When a clamp knob is loosened, the steel shoe under its M10 stud must not drop out of the channel it works in; this piece keeps shoe and stud together. Measure from the stud's axis at the shoe's underside. The shoe is 3 mm thick, 30 mm wide and reaches from −22 to +33 mm along the channel. The channel ends at +30 mm at most, and its roof with the weld nut rises to 15 mm. The knob's underside stands at 23 mm when tight and rises as it is loosened. Shoe and keeper slide in together from the open end before the stud is screwed down. The piece bears no clamping load. It works in damp air, and 1,200 are used a year.

The stud and the shoe are linked round the end of the channel. An L of 2 mm DC01 does it with one bend. Its short leg rises from the shoe's end face at +33 mm, 3 mm beyond the longest channel. Its long leg runs back over the weld nut to −22 mm.

The long leg lies from 16 to 18 mm high. That is 1 mm above the nut and 5 mm below the tight knob, so it touches neither while the clamp works. An 11 mm hole lets the M10 stud through. With the stud in that hole, the loosened shoe cannot slide away.

Since no clamping force passes through it, soft thin sheet is enough. At 26 mm it is narrower than the shoe, which leaves 2 mm of the shoe's end free on each side of the joint. It is laser-cut, folded, welded to the shoe and zinc plated with it.

CAD program (CadQuery, mm):

```python
"""Shoe keeper. Welded to the shoe's end; it keeps the loosened shoe on the knob's stud, and bears no load."""

import cadquery as cq

CLEAR = {3: 3.4, 4: 4.5, 5: 5.5, 6: 6.6, 8: 9, 10: 11}  # ISO 273 holes
SHOE_TIP = -22
SHOE_END = 33
KEEPER_T, KEEPER_W, KEEPER_H = 2, 26, 18

t = KEEPER_T
bend_x, bend_z = SHOE_END - t, KEEPER_H - 2 * t  # centre of the bend, with an inside radius of one thickness

keeper = (
    cq.Workplane("XZ")
    .moveTo(SHOE_END + t, 1)
    .lineTo(SHOE_END + t, bend_z)
    .tangentArcPoint((bend_x, KEEPER_H), relative=False)
    .lineTo(SHOE_TIP, KEEPER_H)
    .lineTo(SHOE_TIP, KEEPER_H - t)
    .lineTo(bend_x, KEEPER_H - t)
    .tangentArcPoint((SHOE_END, bend_z), relative=False)
    .lineTo(SHOE_END, 1)
    .close()
    .extrude(KEEPER_W / 2, both=True)
    .faces(">Z")
    .workplane(origin=(0, 0, KEEPER_H))
    .hole(CLEAR[10])
)

result = keeper
```
